The outer half of a geared wheel hub turns with the wheel, closes the gearbox against water and carries the wheel. Measured outward from its joint with the hub cover, it meets the cover's 116.94 mm spigot, 2 mm high, with six M3 screws on a 131 mm circle and a 120 × 1.5 mm O-ring; it holds a steel ring gear of 85.04 mm from 10.8 to 18 mm and a 10 × 26 × 8 mm bearing from 23 to 31 mm, while planets sweep a 57.4 mm radius from 4 to 10 mm and their fixed carrier reaches a 36.8 mm radius from 18.3 to 22.3 mm. The wheel has a 15 mm hexagon socket whose floor is at 44.5 mm, an M5 centre screw, and a steadying ring of about 78 mm that rests at 26 mm; it brings 180 N in shocks and 6 N m, and 40,000 are needed a year.

Bearing seat, gear seat and spigot must share one axis, and the stepped bell between them can be cast. So this is a die casting in A380, with joint face, pilot and both seats turned in one chucking.

The bell follows the gears inward in two steps, with walls of about 2.5 to 3.5 mm. The gear seat is bored to 84.9 mm, so the ring gear is pressed in with 0.14 mm and needs no key. The O-ring groove is 1.15 mm deep and squeezes the 1.5 mm cord by 0.35 mm.

Torque leaves through a 10 mm long hexagon on the closed end, with a blind M5 thread in it so that no water gets past the screw. The wheel's steadying ring rests on the flat face round the bearing, which takes side loads off the hexagon. The flange is 5 mm thick to give the M3 screws enough thread. Black paint protects the outside.

The part in CadQuery (millimetres):

```python
"""Hub shell. z points outward; the joint with the hub cover lies at z = 46."""

from math import cos, radians, tan
import cadquery as cq

WALL = 2.5
WEB_Z = (90.5, 93)
RING_Z = (56.8, 64)
RING_SEAT = 84.9
SEAT_PRESS = 0.005  # off the radius of a bearing's seat, M7
HUB_JOINT_Z, HUB_PILOT_R, HUB_FLANGE_R, HUB_SCREW_R, HUB_SCREWS = 46, 58.5, 69, 65.5, 6
HUB_BEARINGS = (10, 69)
HUB_HEX = 15


def lean(height, draft):
    return abs(height) * tan(radians(draft))


def section(*points):
    """A sketch to revolve, through corners (radius, z) or (radius, z, fillet)."""
    corners = [p[:2] for p in points]
    sketch = cq.Sketch().polygon(corners + corners[:1])
    for r, z, fillet in [p for p in points if len(p) > 2]:
        sketch = sketch.vertices(cq.selectors.NearestToPointSelector((r, z, 0))).fillet(fillet).reset()
    return sketch


def tapped_hole(z, d, core, thread, depth):
    """A blind hole from z downward, with the drill's point."""
    return (
        cq.Workplane("XZ", origin=(0, 0, z))
        .polyline([(0, 0), (d / 2, 0), (d / 2, -thread), (core / 2, -thread), (core / 2, -depth), (0, -depth - core / 2 / tan(radians(59)))])
        .close()
        .revolve(360, (0, 0, 0), (0, 1, 0))
    )


face, pilot, (low, high), seat, bore = HUB_JOINT_Z, HUB_PILOT_R, RING_Z, HUB_BEARINGS[1], RING_SEAT / 2
profile = section(
    (pilot + 0.4, face), (pilot + 1.3, face), (pilot + 1.4, face + 1.15), (pilot + 3.3, face + 1.15), (pilot + 3.4, face), (HUB_FLANGE_R, face),
    (HUB_FLANGE_R - 0.2, face + 5), (pilot + 3.2, face + 5, 1), (pilot + 2.8, low + 1.5), (pilot + 1.5, low + WALL), (bore + 3.2, low + WALL, 1), (bore + 2.8, high + WALL),
    (42, high + WALL, 1), (41.6, seat + 3), (16.5, seat + 3, 1), (16, seat + 11.5), (0, seat + 11.5), (0, seat + 9), (10, seat + 9), (10.1, seat + 8), (13 - SEAT_PRESS, seat + 8),
    (13 - SEAT_PRESS, seat + 1), (13.5, seat + 0.5), (38.7, seat + 0.5, 1), (39, high), (bore, high), (bore, low + 0.5), (bore + 0.5, low), (pilot - 0.7, low, 0.6),
    (pilot - 0.45, face + 3), (pilot, face + 3), (pilot, face + 0.4),
)
shell = cq.Workplane("XZ").placeSketch(profile).revolve(360, (0, 0, 0), (0, 1, 0))

root, tip = seat + 11.5, WEB_Z[0]
flats = HUB_HEX - 2 * 0.02
hexagon = (
    cq.Workplane("XY", origin=(0, 0, root))
    .polygon(6, (flats + 2 * lean(tip - root, 0.6)) / cos(radians(30)))
    .workplane(offset=tip - root)
    .polygon(6, flats / cos(radians(30)))
    .loft(ruled=True)
)
screws = (
    cq.Workplane("XY", origin=(0, 0, face))
    .polarArray(HUB_SCREW_R, 0, 360, HUB_SCREWS)
    .circle(3 / 2)
    .extrude(5)
)

result = shell.union(hexagon).cut(tapped_hole(tip, 5, 4.2, 7.8, 9)).cut(screws)
```
